A robot's cables end at an opening in the back of its base. A panel closes the opening and carries two sockets and a battery unit.

Coordinates are from the opening's middle: x sideways, y toward the floor.
- Opening: 296 × 146 mm, in a rim 22 mm wide. M6 threads at (±157, ±70) and (0, ±83).
- Two equal sockets: flange 43 × 140 mm, body 34 × 111 mm through the panel, four M4 screws at 32 × 130 mm.
- Battery board: on M3 standoffs at 88 × 88 mm. Its plug passes inward through 42 × 14 mm, 42 mm above the board's middle.
- Battery cover: 124 × 132 mm, M4 screws at 110 × 118 mm, same middle as the board.
- One M6 earth screw, reachable from outside.
- Load: 200 N when a plug is pushed in.
- All screws go in from outside. 100 needed yearly.

Nuts behind the panel could not be reached once it is on, so the screws of sockets, battery unit and earth all thread into the sheet. That sets the thickness: 5 mm gives an M4 screw seven turns of thread and the M6 earth screw five.

The panel is flat hot-rolled S235, laser-cut to 334 × 184 mm, and overlaps the opening by 19 mm all round. Cold-rolled DC01 is no stronger and normally sold only up to 3 mm thick, which would leave an M4 screw four turns of thread and the earth screw three. Six 6.6 mm holes meet the base's threads.

The sockets stand side by side at x = −112 and −42, which leaves 27 mm between their flanges. The battery unit takes the other half, centred at x = 70, with the window for its plug under the cover. The earth screw sits at (−6, −55), in the gap between socket and cover.

The strip between the two cutouts is 35 mm wide. A 200 N push at its middle, over 146 mm, bends it with 50 MPa.

The model, in CadQuery:

```python
"""Connector panel."""

import cadquery as cq

CLEAR = {3: 3.4, 4: 4.5, 5: 5.5, 6: 6.6, 8: 9, 10: 11, 12: 13.5, 16: 17.5, 20: 22}  # ISO 273


def corners(x, y):
    return [(x, y), (-x, y), (-x, -y), (x, -y)]


PANEL_W, PANEL_H, PANEL_T = 334, 184, 5  # hot-rolled S235; cold-rolled DC01 normally ends at 3 mm
PANEL_SCREWS = corners(157, 70) + [(0, 83), (0, -83)]
PANEL_SOCKETS = [(-112, 0), (-42, 0)]
PANEL_SOCKET_SCREWS = corners(16, 65)
PANEL_CUTOUT = (35, 112)
BATTERY_AT = (70, 0)
BATTERY_STANDOFFS = corners(44, 44)
BATTERY_COVER_SCREWS = corners(55, 59)
BATTERY_PLUG, BATTERY_WINDOW = (0, -42), (42, 14)
EARTH_SCREW = (-6, -55)


def shifted(points, by):
    return [(x + by[0], y + by[1]) for x, y in points]


def windows(points, size):
    """Cutters for rounded rectangular openings."""
    return cq.Workplane("XY").pushPoints(points).rect(*size).extrude(PANEL_T).edges("|Z").fillet(2)


socket_screws = [p for at in PANEL_SOCKETS for p in shifted(PANEL_SOCKET_SCREWS, at)]

result = (
    cq.Workplane("XY")
    .box(PANEL_W, PANEL_H, PANEL_T, centered=(True, True, False))
    .edges("|Z")
    .fillet(8)
    .cut(windows(PANEL_SOCKETS, PANEL_CUTOUT))
    .cut(windows(shifted([BATTERY_PLUG], BATTERY_AT), BATTERY_WINDOW))
    .faces(">Z")
    .workplane(origin=(0, 0, PANEL_T))
    .pushPoints(PANEL_SCREWS)
    .hole(CLEAR[6])
    # socket screws
    .pushPoints(socket_screws)
    .hole(4)
    # cover screws
    .pushPoints(shifted(BATTERY_COVER_SCREWS, BATTERY_AT))
    .hole(4)
    # standoffs
    .pushPoints(shifted(BATTERY_STANDOFFS, BATTERY_AT))
    .hole(3)
    # earth screw
    .pushPoints([EARTH_SCREW])
    .hole(6)
)
```
